A toy robot's chest needs an outer cover that a child's fingers can't lift, 100,000 a year. Heights are from the floor, depths from the seam plane across the shoulders: the cover lies on a bowed shell whose half width and depth are 38 and 34 mm at height 220, 49.5 and 44.5 at 263, and 49.8 and 38.5 at 295, and which offers four round sockets, 4.9 mm across and open to the rear through 2.5 mm holes, 35 mm either side of the middle at height 263 (floor at depth 28.5) and 19 mm either side at 221.5 (floor at 22.5). A light guide from height 223 to 283.6, 51.2 mm wide at its broadest, must show through, and a microphone, 6 mm across and 3.5 long, has to hear from 33.2 mm left of the middle at height 277.2, its face at depth 37; the shell has a 9.2 mm hole there.

The cover has to follow a bowed shell, show no fastener and hold a microphone. I mould it in ABS, 1.6 mm thick and 0.1 mm off the shell, and draw it straight forward, so posts, opening and microphone cup need no slide.

Four 4.6 mm posts stand in the shell's sockets, and screws enter them from behind. Their pilot holes end at the wall's inner face, so the front stays closed. The opening follows the light guide with 0.1 to 0.3 mm to spare, since both need draft.

The microphone's cup is 6.12 mm wide, with six crush ribs that reach in to 5.8 mm and grip it however the sizes scatter. Sound enters by a 2.3 mm hole in the middle of three shallow blades, 0.45 mm deep. Two raised rosettes, 0.6 mm high, are decoration.

The model, in FreeCAD:

```python
"""Chest plate."""

import math

import FreeCAD as App
import Part
from FreeCAD import Vector

DRAFT, BORE_DRAFT = 0.7, 0.55
LAND = 2.9  # the straight part of a seat, which grips and has no draft
CRUSH = 0.2
CRUSH_RIB_R = 0.35
PILOT_D = 1.8
BOSS_D = 4.6
BODY_TOP = 305.5
CHEST = [(199, 29.5, 28.5, 23.5), (208, 30.8, 29.5, 24.5), (213, 34, 31.3, 25.5), (220, 38, 34, 27), (235, 42.5, 39.5, 28.7),
         (248, 46, 42.8, 29.7), (263, 49.5, 44.5, 30),
         (278, 51.5, 44.3, 30), (288, 51.8, 42, 29.3), (295, 49.8, 38.5, 28), (300, 44, 35.5, 27), (303.5, 35, 33, 26), (BODY_TOP, 26.5, 31, 25)]
PLATE_EDGE = [(-36.5, 294.3), (-30.5, 292.8, 8), (-26.4, 287, 12), (-25.6, 270, 40), (-26.6, 236, 40), (-26, 220, 10),
              (-21.8, 214, 3), (-26, 210, 8), (-31, 208)]
PLATE_THICKNESS = 1.6
KEYHOLE = [(5.6, 223, 5), (11.5, 241.5, 14), (25.6, 250.5, 22), (25.6, 272.5, 26), (11.5, 283.6, 30)]
MICROPHONE_AT, ROSETTE_AT = (33.2, 277.2), (27.8, 234.2)
PLATE_POSTS = [(side * x, z, y) for x, z, y in ((35, 263, -28.5), (19, 221.5, -22.5)) for side in (1, -1)]  # x, z, y of the end
SIDES = (1, -1)


def spot(a, b, h):
    return Vector(a, h, b)


def rect(a0, a1, b0, b1):
    return [(a0, b0), (a1, b0), (a1, b1), (a0, b1)]


def both(half):
    """A symmetric outline from its right half."""
    return half + [(-p[0], *p[1:]) for p in reversed(half)]


def polar(radius, degrees, centre=(0, 0)):
    return centre[0] + radius * math.cos(math.radians(degrees)), centre[1] + radius * math.sin(math.radians(degrees))


def corner_radii(points):
    return [p[2] if len(p) > 2 else 0 for p in points]


def inset(points, by):
    """The outline drawn in all round, with its corner radii."""
    flat = [Vector(p[0], p[1], 0) for p in points]
    hand = math.copysign(1, sum(p.cross(q).z for p, q in zip(flat, flat[1:] + flat[:1])))
    out = []
    for k, (p, r) in enumerate(zip(flat, corner_radii(points))):
        u, v = (p - flat[k - 1]).normalize(), (flat[(k + 1) % len(flat)] - p).normalize()
        q = p + Vector(-u.y - v.y, u.x + v.x, 0) * (hand * by / (1 + u.dot(v)))
        out.append((q.x, q.y, max(r - by * math.copysign(1, hand * u.cross(v).z), 0.2) if r else 0))
    return out


def sketch(corners, radii):
    """A flat face through corners, each rounded by its radius as far as its two sides allow."""
    ends, edges = [], []
    for k, (p, r) in enumerate(zip(corners, radii)):
        if not r:
            ends.append((p, p))
            continue
        after = (k + 1) % len(corners)
        a, b = corners[k - 1] - p, corners[after] - p
        half = a.getAngle(b) / 2
        run = min(r / math.tan(half), a.Length * (0.48 if radii[k - 1] else 0.9), b.Length * (0.48 if radii[after] else 0.9))
        a.normalize()
        b.normalize()
        crest = p + (a + b).normalize() * (run * (1 - math.sin(half)) / math.cos(half))
        ends.append((p + a * run, crest, p + b * run))
    for here, following in zip(ends, ends[1:] + ends[:1]):
        if len(here) == 3:
            edges.append(Part.Arc(*here).toShape())
        edges.append(Part.LineSegment(here[-1], following[0]).toShape())
    return Part.Face(Part.Wire(edges))


def outline(points, h):
    return sketch([spot(p[0], p[1], h) for p in points], corner_radii(points))


def pad(points, h0, h1, draft=0.0):
    """An outline extruded from h0 to h1; it narrows by the draft on its way."""
    first = outline(points, h0)
    if draft:
        last = outline(inset(points, abs(h1 - h0) * math.tan(math.radians(draft))), h1)
        return Part.makeLoft([first.OuterWire, last.OuterWire], True, True)
    return first.extrude(spot(0, 0, h1 - h0))


def turn(at, profile, angle=0):
    """A profile of (radius, h), drawn at this angle, revolved about the axis through at."""
    radial = spot(*polar(1, angle), 0)
    face = sketch([spot(*at, h) + radial * r for r, h in profile], [0] * len(profile))
    return face.revolve(spot(*at, 0), spot(0, 0, 1), 360)


def post(at, d, h0, h1, draft=0.0):
    """A round post or hole, d across at h0; it widens by the draft toward h1, further forward."""
    length = h0 - h1
    return Part.makeCone(d / 2, d / 2 + length * math.tan(math.radians(draft)), length, spot(*at, h0), Vector(0, -1, 0))


def running(steps):
    """The running total of steps, from 0."""
    run = [0]
    for step in steps:
        run.append(run[-1] + step)
    return run


def place_in(run, s):
    """The index of the last total that s has reached."""
    return sum(r <= s for r in run) - 1


def smooth(rows, count):
    """Rows at even steps, on curves that pass through the given ones and never overshoot them."""
    steps = [math.hypot(b[0] - a[0], max(abs(v - u) for u, v in zip(a[1:], b[1:]))) for a, b in zip(rows, rows[1:])]
    rates = [[(v - u) / h for u, v in zip(a, b)] for a, b, h in zip(rows, rows[1:], steps)]
    slopes = [rates[0], *([2 * p * q / (p + q) if p * q > 0 else 0 for p, q in zip(a, b)] for a, b in zip(rates, rates[1:])), rates[-1]]
    run, out = running(steps), []
    for i in range(count):
        s = i * run[-1] / (count - 1)
        k = min(place_in(run, s), len(steps) - 1)
        t, h = (s - run[k]) / steps[k], steps[k]
        out.append([(1 + 2 * t) * (1 - t) ** 2 * a + t * (1 - t) ** 2 * h * p + t * t * (3 - 2 * t) * b + t * t * (t - 1) * h * q
                    for a, b, p, q in zip(rows[k], rows[k + 1], slopes[k], slopes[k + 1])])
    return out


def arch(half, crown, fullness, lean):
    """Thirteen even points (across, height) of half a superellipse whose feet lean in by the draft."""
    fine = []
    for k in range(241):
        c, rise = math.cos(k * math.pi / 240), math.sin(k * math.pi / 240) * (0 < k < 240)
        rise, c = rise ** (2 / fullness), math.copysign(abs(c) ** (2 / fullness), c)
        fine.append(((half - lean * rise) * c, crown * rise))
    run = running([math.dist(a, b) for a, b in zip(fine, fine[1:])])
    points = [fine[0]]
    for k in range(1, 12):
        s = run[-1] * k / 12
        i = place_in(run, s)
        t = (s - run[i]) / (run[i + 1] - run[i])
        points.append(tuple(u + (v - u) * t for u, v in zip(fine[i], fine[i + 1])))
    return points + [fine[-1]], run[-1] / 12


def spline(points, start, end):
    """The cubic spline through points at parameters 0, 1, 2 ..., with these derivatives at its ends."""
    last = len(points) - 1
    # second derivatives at the points, from a tridiagonal system
    diagonal = [2.0] + [4.0] * (last - 1) + [2.0]
    bends = [(points[1] - points[0] - start) * 6]
    bends += [(a - b * 2 + c) * 6 for a, b, c in zip(points, points[1:], points[2:])]
    bends.append((end - points[-1] + points[-2]) * 6)
    for i in range(1, last + 1):
        bends[i] = bends[i] - bends[i - 1] * (1 / diagonal[i - 1])
        diagonal[i] -= 1 / diagonal[i - 1]
    bends[last] = bends[last] * (1 / diagonal[last])
    for i in range(last - 1, -1, -1):
        bends[i] = (bends[i] - bends[i + 1]) * (1 / diagonal[i])
    poles = [points[0], points[0] + start * (1 / 3)]
    poles += [p - bend * (1 / 6) for p, bend in zip(points[1:-1], bends[1:-1])]
    poles += [points[-1] - end * (1 / 3), points[-1]]
    curve = Part.BSplineCurve()
    curve.buildFromPolesMultsKnots(poles, [4] + [1] * (last - 1) + [4], [float(i) for i in range(last + 1)], False, 3)
    return curve.toShape()


def chest_body(wall, count=22):
    """The front half of the lofted chest. A negative wall gives a layer outside."""
    first, last = CHEST[0][0], CHEST[-1][0]
    across = Vector(1, 0, 0)
    laid = smooth(CHEST, count)

    def offset(i, k):
        before, after = laid[max(i - 1, 0)], laid[min(i + 1, count - 1)]
        return laid[i][k] - wall * math.hypot(1, (after[k] - before[k]) / (after[0] - before[0]))

    wires = []
    for i, row in enumerate(laid):
        t, half, crown = row[0], offset(i, 1), offset(i, 2)
        up = Vector(0, -1, math.tan(math.radians(1.2)) * (first + last - 2 * t) / (last - first))
        lean = min(0.03 * crown, 0.4 * half)
        points, step = arch(half, crown, 2.8, lean)
        points = [Vector(0, 0, t) + across * a + up * h for a, h in points]
        start, end = [(up * (k * crown) - across * lean).normalize() * step for k in (1, -1)]
        wires.append(Part.Wire([spline(points, start, end), Part.LineSegment(points[-1], points[0]).toShape()]))
    return Part.makeLoft(wires, True, False, False, 8)


def pilot(at, mouth, end):
    """The hole for a tapping screw."""
    return post(at, PILOT_D + 0.1, mouth, end, -BORE_DRAFT)


def crush_ribs(at, circle, tip, root):
    """Six round ribs on a circle of this radius, with a lead-in at the tip."""
    r, lead = CRUSH_RIB_R, tip + math.copysign(0.7, root - tip)
    return [turn(polar(circle, angle, at), [(0, tip), (r - 0.2, tip), (r, lead), (r, root), (0, root)], angle)
            for angle in range(15, 360, 60)]


def ahead_of(edge):
    """What lies in front of an edge that is given from top to bottom."""
    points = [(-70, edge[0][1] - 0.5), *edge, (-70, edge[-1][1] + 0.5)]
    return sketch([Vector(-60, p[0], p[1]) for p in points], corner_radii(points)).extrude(Vector(120, 0, 0))


def chest_post(at, end):
    return post(at, BOSS_D, end, -55, BORE_DRAFT).cut(pilot(at, end, end - 16))


face = -0.1 - PLATE_THICKNESS

relief = []
for hand in SIDES:
    x, z = hand * ROSETTE_AT[0], ROSETTE_AT[1]
    relief.append(turn((x, z), [(3.5, -20), (5.2, -20), (4.9, -50), (3.8, -50)], -90 + 8 * hand))
    relief.append(pad(rect(x - 0.6, x + 0.6, z - 4.2, z + 4.2), -20, -50))
    relief.append(pad([(hand * a, b, r) for a, b, r in ((28, 230, 0), (30.8, 224, 8), (30, 215, 0), (31.4, 215, 0), (32.3, 224, 9), (29.4, 230.4, 0))],
                      -20, -50))
relief = relief[0].multiFuse(relief[1:]).common(chest_body(face - 0.6))

blades = []
blade_floor = chest_body(face + 0.45)
for angle in (90, 210, 330):
    blade = pad([(2.6, 0, 0.6), (5.4, -2.1, 4), (10.2, 0, 0.6), (5.4, 2.1, 4)], -25, -50)
    blade.Placement = App.Placement(spot(*MICROPHONE_AT, 0), App.Rotation(Vector(0, 1, 0), -angle))
    blades.append(blade.cut(blade_floor))

skin = chest_body(face).fuse(relief)
for blade in blades:
    skin = skin.cut(blade)
skin = skin.common(ahead_of(PLATE_EDGE))

fittings = [chest_post((x, z), end) for x, z, end in PLATE_POSTS]
fittings.append(turn(MICROPHONE_AT, [(3.06, LAND - 37), (3.3, -33), (4.2, -33), (4.35, -45), (1.5, -45), (1.6, -37), (3.06, -37)]))
fittings += crush_ribs(MICROPHONE_AT, 3 - CRUSH / 2 + CRUSH_RIB_R, LAND - 37, -37.5)
# the fittings stand free, up to this surface inside the wall
lining = chest_body(-0.7)
fittings = fittings[0].multiFuse(fittings[1:]).common(lining)

openings = [
    pad(inset(both(KEYHOLE), -0.03), -30, -55, -BORE_DRAFT),
    post(MICROPHONE_AT, 2.3, -36, -50, DRAFT),
]

part = skin.cut(chest_body(-0.1)).fuse(fittings)
for cutter in openings:
    part = part.cut(cutter)

result = part.removeSplitter()
Part.show(result)
```
